- A cooling fan is as tall as the case that holds it, so the steel is cut away above and below it. This part is the outer skin over each opening.
- Opening: 57.6 long from the case's front face, and 42.2 wide. It is bounded by steel at both sides and at the rear, and open at the front.
- Under it lies a metal foil, 0.1 below the case's outer surface. The foil does the shielding; this part protects it.
- The case slides into a bay with only 0.6 of height to spare, so nothing may stand proud or catch.
- The fan's frame, warmed by exhaust air, lies against the other side of the foil. Plastics must be flame-retardant to V0.
- Two per product, 200,000 a year.

Only 0.1 of depth is left over the foil, so this has to be a film and its fixing has to be adhesive. Black polycarbonate of V0 grade, 0.1 thick with its adhesive, fills the depth and ends flush with the steel.

It measures 57.1 x 41.2, which leaves 0.5 to the steel at each side and at the rear for the die and for laying by hand. A gap of 0.1 would be too little: a steel-rule die holds about ±0.25, so a film meant to be 42.0 wide can come out at 42.25 for an opening of 42.2 and ride up on an edge, where the bay would peel it. The strip of foil left bare there lies 0.1 below the steel, so the bay doesn't rub it. At the front it runs out to the case's face. The corners are rounded by 0.5, since a sharp corner is the first to lift.

A steel-rule die cuts it from self-adhesive sheet. The outline is a plain rectangle with no top or bottom hand, so one part serves both openings.

The part in CadQuery (millimetres):

```python
"""Fan film."""

import cadquery as cq

width = 76
height = 40.4
sheet = 1
corner_r = 0.5
side = width / 2
inside = side - sheet
bay_length, bay_edge = 57.6, 5.2
fan_size = 40
fan_gap = (height - fan_size) / 2
foil = 0.1
film = fan_gap - foil
edge_gap = 0.5  # to the steel at each side and at the rear, for the die and for laying by hand

cover_film = (
    cq.Workplane("XY", origin=(0, -inside + edge_gap, 0))
    .box(bay_length - edge_gap, bay_edge + inside - 2 * edge_gap, film, centered=False)
    .edges("|Z")
    .fillet(corner_r)
)

result = cover_film
```
